Design the housing that closes the rear of a servo motor and carries its rear bearing, holding brake and resolver unit. Depths run rearwards from the joint with the motor's body; angles run anticlockwise, seen from the rear, from the horizontal.
- Body: spigot 80.94 mm across, 1.8 mm long; M4 threads at ±22.5 mm across, ±39.5 mm up.
- Brake: 72 mm across down to 7 mm deep, then 68 mm; rear face at 33 mm, with a 40 mm recess 2.3 mm deep. Four M4 threads at radius 29.5 mm, at 0, 90, 180 and 270 degrees; a 4 mm dowel at 135 degrees stands out 6 mm. It holds 7 N m.
- Bearing: 32 × 9 mm, from 32.1 mm, free to slide.
- Resolver unit: flange 45.96 mm across, 2 mm thick, front face at 43.2 mm. It is turned to set zero, then clamped against a 150 N spring.
- M12 × 1.5 cable gland at radius 32 mm, 315 degrees; an earth terminal inside.
- 3,000 a year.

Bosses, ribs and a deep cavity at 3,000 a year suit pressure die casting in A380, with only seats, joint faces and holes machined. Draft is 0.75 degrees outside and 1.6 in the cavity.

The housing is 45 mm deep with a 4.5 mm floor. A central hub holds the bearing in a 32 mm bore and stands 2 mm past the brake's seat, where its 39.96 mm outside centres the brake. Four screws reach the brake from outside. The dowel's hole is 4.5 mm, because it only has to find the screw holes as the housing closes.

The resolver's recess is 1.8 mm deep, so the 2 mm flange stands 0.2 mm proud and the clamp screws' washers really press on it. Small bosses lengthen those M4 threads to 8 mm.

Ears 3.5 mm thick take the body screws. Behind them the ribs narrow to 36 mm, which leaves room for the heads. The earth boss is spot-faced for a bare contact.

The model, in build123d:

```python
"""Rear housing."""

import math
from build123d import *

LEAD_IN = 0.5  # chamfer at both ends of the bearing's bore
EDGE_BREAK = 0.3  # chamfer round the outside of the front and rear faces
CAST_STOCK = 0.5
DRAFT_OUT, DRAFT_IN, DRAFT_BOSS = 0.75, 1.6, 3
M4_CLEAR = 4.5
BODY_D = 87
RIB_W, RIB_R, RIB_BLEND = 53, 4, 1.5
TIE_X, TIE_Y = RIB_W / 2 - RIB_R, BODY_D / 2 - RIB_R
TIE_POINTS = [(TIE_X, TIE_Y), (-TIE_X, TIE_Y), (-TIE_X, -TIE_Y), (TIE_X, -TIE_Y)]
SPIGOT_D = 81
RECESS_L = 2
CAVITY_D = 80
REAR_BEARING = (15, 32, 9)  # 6002, floating
REAR_L = 45
EAR_T, REAR_RIB_W, LEDGE_Y, COLLAR_STEP = 3.5, 36, 35, 0.5  # behind the ears' collar the round flanks step in
REAR_WALL, REAR_FLOOR = 3, 40.5
BRAKE_SEAT, HUB_D, HUB_PLAY, HUB_PILOT = 33, 40, 0.04, 2
BOSS_D, BOSS_RIB_T, CLAMP_BOSS_H, EARTH_BOSS_H = 9, 3, 3.5, 1.5  # the earth boss is spot-faced and kept free of paint
CLAMP_SCREW_R, CLAMP_SCREW_TURN = 26, 22
EARTH_R = 30.5
EARTH_TURN = 48
LEAD_R = 32
LEAD_TURN = 315
GLAND_THREAD = 12
BRAKE_D = 68
BRAKE_SCREW_R = 29.5
MOUNT_TURN = 45
DOWEL_TURN = 180
DOWEL_DRILLED = 7
BOSS_FLANGE_D = 46
BOSS_RECESS_L = 1.8  # less than the flange, so that the clamp screws really press on it
DOWN = (Align.CENTER, Align.CENTER, Align.MAX)


def polar(radius, angle):
    return radius * math.cos(math.radians(angle)), radius * math.sin(math.radians(angle))


def circle_of(radius, count, first=0):
    return [polar(radius, first + k * 360 / count) for k in range(count)]


def lean(height, angle):
    return height * math.tan(math.radians(angle))


def half_section(*corners):
    """Sketch through (radius, z) corners, to revolve about z."""
    with BuildSketch(Plane.XZ) as section:
        with BuildLine():
            Polyline(*corners, close=True)
        make_face()
    return section.sketch


def circles(builder, radius):
    return builder.edges().filter_by(GeomType.CIRCLE).filter_by(lambda edge: abs(edge.radius - radius) < 0.01)


def face_at(builder, z):
    """The widest flat face at that station."""
    return max(builder.faces().filter_by(Plane.XY).filter_by_position(Axis.Z, z - 0.01, z + 0.01), key=lambda face: face.outer_wire().length)


def drilled_hole(d, depth):
    """Blind, from z = 0 downward, with the drill's point."""
    with BuildPart() as hole:
        revolve(half_section((0, 0), (d / 2, 0), (d / 2, -depth), (0, -depth - lean(d / 2, 31))), Axis.Z)
    return hole.part


def body_section(z=0, inset=0):
    radius, side = BODY_D / 2 - inset, RIB_W / 2 - inset
    with BuildSketch() as section:
        Circle(radius)
        Rectangle(2 * BODY_D, 2 * TIE_Y, mode=Mode.INTERSECT)
        RectangleRounded(2 * side, 2 * radius, RIB_R - inset)
        fillet([v for v in section.vertices() if abs(math.hypot(v.X, v.Y) - radius) < 0.01 and abs(abs(v.X) - side) < 0.01], RIB_BLEND)
    return section.sketch.moved(Pos(0, 0, z))


def drafted_body(start, end, draft):
    with BuildPart() as body:
        loft([body_section(start), body_section(end, lean(end - start, draft))], ruled=True)
    return body.part


def rear_section(z):
    """Behind the ears: narrower ribs, with a ledge on each side for the screws' heads, and all edges blended."""
    inset = lean(z + CAST_STOCK, DRAFT_OUT)
    with BuildSketch() as section:
        Circle(BODY_D / 2 - COLLAR_STEP - inset)
        Rectangle(2 * BODY_D, 2 * (LEDGE_Y - inset), mode=Mode.INTERSECT)
        Rectangle(REAR_RIB_W - 2 * inset, BODY_D - 2 * inset)
        fillet([v for v in section.vertices() if abs(v.Y) > 1], RIB_BLEND)
    return section.sketch.moved(Pos(0, 0, z))


def ledge_backs(z):
    """The four corners that the wall behind the ledges takes from the cavity."""
    with BuildSketch(Plane.XY.offset(z)) as corners:
        with GridLocations(REAR_RIB_W + 20, 2 * LEDGE_Y + 20, 2, 2):
            RectangleRounded(20 + 2 * REAR_WALL, 20 + 2 * REAR_WALL, RIB_BLEND + REAR_WALL)
    return corners.sketch


def rear_cavity():
    with BuildPart() as cavity:
        with BuildSketch(Plane.XY.offset(-CAST_STOCK)):
            Circle(CAVITY_D / 2)
        extrude(amount=REAR_FLOOR + CAST_STOCK, taper=DRAFT_IN)
        fillet(cavity.edges().group_by(Axis.Z)[-1], 1)
        extrude(ledge_backs(RECESS_L - CAST_STOCK), amount=REAR_FLOOR, taper=-DRAFT_IN, mode=Mode.SUBTRACT)
    return cavity.part


BRAKE_MOUNTS = circle_of(BRAKE_SCREW_R, 4, LEAD_TURN + MOUNT_TURN)
CLAMP_SCREWS = circle_of(CLAMP_SCREW_R, 4, CLAMP_SCREW_TURN)
EARTH_POINT, LEAD_POINT, DOWEL_POINT = polar(EARTH_R, EARTH_TURN), polar(LEAD_R, LEAD_TURN), polar(BRAKE_SCREW_R, LEAD_TURN + DOWEL_TURN)


def cored_leads():
    """Tapered pins in the die, which take the heat out of the screw bosses."""
    with BuildPart() as pins:
        for points, d, depth in ((BRAKE_MOUNTS, 4.2, 11), (CLAMP_SCREWS, 3.1, 7.5)):
            with Locations((0, 0, REAR_L + CAST_STOCK)), Locations(*points):
                Cone(d / 2 - lean(depth, 2), d / 2, depth, align=DOWN)
    return pins.part


def rear_casting():
    stock, floor, hub_top = CAST_STOCK, Plane.XY.offset(REAR_FLOOR), BRAKE_SEAT - HUB_PILOT - CAST_STOCK
    with BuildPart() as casting:
        add(drafted_body(-stock, EAR_T, DRAFT_OUT))
        loft([rear_section(EAR_T), rear_section(REAR_L + stock)], ruled=True)
        add(rear_cavity(), mode=Mode.SUBTRACT)
        with BuildSketch(Plane.XY.offset(hub_top)):  # bearing hub
            Circle(HUB_D / 2 + stock)
        extrude(amount=REAR_FLOOR - hub_top, taper=-DRAFT_BOSS)
        fillet(circles(casting, HUB_D / 2 + stock + lean(REAR_FLOOR - hub_top, DRAFT_BOSS)), 1)
        with BuildSketch(floor), Locations(*BRAKE_MOUNTS, DOWEL_POINT):
            Circle(BOSS_D / 2)
        extrude(amount=REAR_FLOOR - BRAKE_SEAT + stock, dir=(0, 0, -1), taper=DRAFT_BOSS)
        with BuildSketch(floor), PolarLocations((HUB_D / 2 + BRAKE_SCREW_R - 2) / 2, 4, LEAD_TURN + MOUNT_TURN):
            Rectangle(BRAKE_SCREW_R - HUB_D / 2 + 2, BOSS_RIB_T)
        extrude(amount=REAR_FLOOR - BRAKE_SEAT - 2, dir=(0, 0, -1), taper=DRAFT_BOSS)
        with BuildSketch(floor), PolarLocations(CLAMP_SCREW_R - 2.5, 4, CLAMP_SCREW_TURN):
            SlotCenterToCenter(5, BOSS_D - 1)
        extrude(amount=CLAMP_BOSS_H, dir=(0, 0, -1), taper=DRAFT_BOSS)
        with BuildSketch(floor), Locations(EARTH_POINT):
            Circle(BOSS_D / 2)
        extrude(amount=EARTH_BOSS_H + stock, dir=(0, 0, -1), taper=DRAFT_BOSS)
        bore, recess = REAR_BEARING[1] / 2 - stock, BOSS_FLANGE_D / 2 - stock
        step, back = REAR_L - BOSS_RECESS_L + stock, REAR_L + stock
        revolve(half_section((0, hub_top), (bore + 0.2, hub_top), (bore - 0.4, step), (recess - 0.1, step), (recess + 0.1, back), (0, back)), Axis.Z, mode=Mode.SUBTRACT)
        add(cored_leads(), mode=Mode.SUBTRACT)
    return casting.part


bore, hub, hub_top, step = REAR_BEARING[1] / 2, (HUB_D - HUB_PLAY) / 2, BRAKE_SEAT - HUB_PILOT, REAR_L - BOSS_RECESS_L
with BuildPart() as housing:
    add(rear_casting())
    split(bisect_by=Plane.XY, keep=Keep.TOP)
    split(bisect_by=Plane.XY.offset(REAR_L), keep=Keep.BOTTOM)
    revolve(half_section((0, 0), (SPIGOT_D / 2 + 0.3, 0), (SPIGOT_D / 2, 0.3), (SPIGOT_D / 2, RECESS_L), (0, RECESS_L)), Axis.Z, mode=Mode.SUBTRACT)
    revolve(half_section((0, hub_top - 1), (BRAKE_D / 2 + 0.2, hub_top - 1), (BRAKE_D / 2 + 0.2, BRAKE_SEAT), (hub, BRAKE_SEAT), (hub, hub_top),
                         (bore + LEAD_IN, hub_top), (bore, hub_top + LEAD_IN), (bore, step - LEAD_IN), (bore + LEAD_IN, step), (BOSS_FLANGE_D / 2, step),
                         (BOSS_FLANGE_D / 2, REAR_L - 0.3), (BOSS_FLANGE_D / 2 + 0.3, REAR_L), (0, REAR_L)), Axis.Z, mode=Mode.SUBTRACT)
    with Locations((*EARTH_POINT, REAR_FLOOR - EARTH_BOSS_H)):  # spot face for the earth lug
        Cylinder(BOSS_D / 2, 2 * CAST_STOCK, align=DOWN, mode=Mode.SUBTRACT)
    with Locations((*DOWEL_POINT, BRAKE_SEAT)), Locations(Plane.XY.reverse()):
        add(drilled_hole(M4_CLEAR, DOWEL_DRILLED), mode=Mode.SUBTRACT)
    with Locations((0, 0, EAR_T)), Locations(*TIE_POINTS):
        Hole(M4_CLEAR / 2, EAR_T)
    with Locations((0, 0, REAR_L)):
        with Locations(*BRAKE_MOUNTS):
            Hole(M4_CLEAR / 2, REAR_L - BRAKE_SEAT)
        with Locations(*CLAMP_SCREWS, EARTH_POINT):
            Hole(4 / 2, REAR_L - BRAKE_SEAT)
        with Locations(LEAD_POINT):
            Hole(GLAND_THREAD / 2, REAR_L - REAR_FLOOR + 0.1)
    for z in (0, REAR_L):
        chamfer(face_at(housing, z).outer_wire().edges(), EDGE_BREAK)

result = housing.part
```
